A lift link of a pallet truck swings ±16° on this pin, which carries about 25 kN, and some 50 kN for a moment when a wheel climbs a step. Measured inward from the outer face of the truck's side plate, the pin passes 20 mm holes in that plate (0 to 6 mm) and in two fork plates (10 to 16 and 146 to 152 mm), and between them the link's hub, from 18.5 to 143.5 mm, has a 20 mm lined bush, 20 mm long, at each end. The welded stack may come out 3.6 mm long or short, the pin must go in and come out from the outside, and 600 are needed a year.

The load passes from bush to fork plate over 15.5 mm. At 50 kN that is 25 kN × 15.5 mm = 390 N m, or about 490 MPa in a 20 mm pin. Plain structural steel would yield, so I turn it from 42CrMo4, then harden and grind it for the bushes.

The shank is 19.96 mm and slides through. Only the first 6 mm under the head is 20.04 mm, pressed into the side plate; that stops the pin turning, so the link turns in its lined bushes.

A 34 mm head, 4 mm high, stops it outside. At the far end a 19 mm groove takes a circlip. The groove starts at 155.9 mm, which leaves room for three 1.2 mm shims on a stack of 152 mm. Fitting none to six takes up the welding tolerance.

An M8 thread in the head takes a puller, because the pressed land won't come out by hand.

The model, in build123d:

```python
"""Shaft pin."""

from build123d import *

PITCH = {3: 0.5, 4: 0.7, 5: 0.8, 6: 1, 8: 1.25, 10: 1.5, 12: 1, 16: 2, 18: 1, 20: 1.5, 22: 1, 40: 1.5}  # M12 and M18 to M40 are the fine threads of sensors, rods and switches
PLATE_T = 6
FORK_SPREAD = 685
FORK_W = 150
FORK_T = 4
FORK_X, BOX_X = (FORK_SPREAD - FORK_W) / 2, FORK_SPREAD / 2
BIG_PIN = 20
PIN_PLAY = 0.04
PIN_PRESS = 0.04
CIRCLIP_GROOVE, CIRCLIP_T, SHAFT_HEAD_D, PIN_HEAD_H = 19, 1.2, 34, 4  # DIN 471
SHAFT_SHIMS = 3  # under each circlip; from none to six are fitted, so that the welded stack may be 3.6 over or under
PULLER_THREAD = 8
PULLER_DEPTH = 12
SHIM_T = 1.2
SPINE_X = FORK_W / 2 - FORK_T - PLATE_T / 2
SHAFT_STACK = BOX_X + PLATE_T - (FORK_X - SPINE_X - PLATE_T / 2)
SHAFT_GRIP = SHAFT_STACK + SHAFT_SHIMS * SHIM_T


def contour(*corners):
    """A face through corners (u, v), or (u, v, radius) where they are rounded."""
    with BuildSketch() as face:
        Polygon(*[c[:2] for c in corners], align=None)
        for u, v, radius in (c for c in corners if len(c) > 2):
            fillet(face.vertices().sort_by_distance((u, v, 0))[0], radius)
    return face.sketch


def pad(plane, sketch, start, end, mode=Mode.ADD):
    """Extrudes a sketch on a plane, from one height above it to another."""
    extrude(plane.offset(start) * sketch, end - start, dir=plane.z_dir, mode=mode)


def bosses(plane, places, d, start, end, mode=Mode.ADD):
    with BuildSketch() as circles:
        with Locations(*places):
            Circle(d / 2)
    pad(plane, circles.sketch, start, end, mode)


def bores(plane, places, d, start, end):
    bosses(plane, places, d, start, end, Mode.SUBTRACT)


def turned(*profile):
    """Revolves a profile of (radius, z) about z."""
    revolve(Plane.XZ * contour(*profile), Axis.Z)


XY = Plane.XY
CENTRE = [(0, 0)]


def shaft_profile():
    """The head bears on z = 0. A land under it is pressed into the side plate, so that the bushes turn on the pin; a circlip over shims secures the far end."""
    r, tight, head, groove = (BIG_PIN - PIN_PLAY) / 2, (BIG_PIN + PIN_PRESS) / 2, SHAFT_HEAD_D / 2, CIRCLIP_GROOVE / 2
    near, far, end = -SHAFT_GRIP - 0.3, -SHAFT_GRIP - 0.4 - CIRCLIP_T, -SHAFT_GRIP - 5
    return [(0, end), (r - 1, end), (r, end + 1), (r, far), (groove, far), (groove, near), (r, near), (r, -PLATE_T), (tight, -PLATE_T), (tight, 0),
            (head, 0), (head, PIN_HEAD_H - 1), (head - 1, PIN_HEAD_H), (0, PIN_HEAD_H)]


def puller_hole():
    bores(XY, CENTRE, PULLER_THREAD, PIN_HEAD_H - PULLER_DEPTH, PIN_HEAD_H)
    bores(XY, CENTRE, PULLER_THREAD - PITCH[PULLER_THREAD], PIN_HEAD_H - PULLER_DEPTH - 3, PIN_HEAD_H)


with BuildPart() as pin:
    turned(*shaft_profile())
    puller_hole()

result = pin.part
```
